Needed: 1,200 a year, two for each robot arm. A 50.02 mm pin passes through two iron ears and carries a link between them on tapered roller bearings. One of these parts lines each ear.

From the link's middle plane:
- the bearing's inner ring ends at 27 mm;
- a seal's lip for a 70 mm shaft runs at 36 to 37 mm;
- the ear, bored 70 mm, reaches from 41 to 73 mm on one side and to 70 on the other;
- at 73 mm stands the pin's flange, with a 5 mm fillet, or a locknut of 70 mm.

The nut's clamping force must reach the bearings without loading the ears. The link's 93 kN is shared by both ears. The pin is put in after this part is in place, and must slide through it. Grease inside, dust outside.

Four jobs meet here: lining the ear, guiding the pin, carrying the clamping force and giving the seal a steel track. A plain turned sleeve of C45 does them all.

It is 46 mm long, from the bearing's ring to the flange or nut. In the thinner ear it stands 3 mm proud, so the nut presses on steel and never on the casting. The outside is 70.02 mm, a light press in the ear, and its free inner end is the seal's track. The bore of 50.06 lets the pin slide in with 0.04 mm of play. Half of 93 kN over 50 × 27 mm is 34 MPa, which C45 bears without hardening.

A 5 mm countersink at the outer end clears the flange's fillet. The nut's side doesn't need it, but the ring that is left is wide enough for the nut, and so one part serves both ears.

CAD program (OpenSCAD, mm):

```openscad
// Link sleeve. z = 0 is its end at the bearing's ring, 27 mm from the link's middle plane; +z points outward, to the flange or nut.

$fn = 96;

LEAD_IN = 1;
EDGE = 0.5;
TIGHT = 0.02;
LAND = 0.06;
BEARING_WIDTH = 20;  // 32010
CUP_SEAT = 7;
PIN_D = 50;
PIN_GRIP = 146;
PIN_FILLET = 5;
SLEEVE_D = 70;

CONE_FACE = CUP_SEAT + BEARING_WIDTH;  // from the link's middle plane

// Its upper end is countersunk to clear a pin's fillet.
module shoulder_sleeve(d, bore, length) {
    outer = d / 2;
    inner = bore / 2;
    rotate_extrude()
        polygon([
            [outer - LEAD_IN, 0],
            [outer, LEAD_IN],
            [outer, length - LEAD_IN],
            [outer - LEAD_IN, length],
            [inner + PIN_FILLET, length],
            [inner, length - PIN_FILLET],
            [inner, EDGE],
            [inner + EDGE, 0]
        ]);
}

shoulder_sleeve(SLEEVE_D + TIGHT, PIN_D + LAND, PIN_GRIP / 2 - CONE_FACE);
```
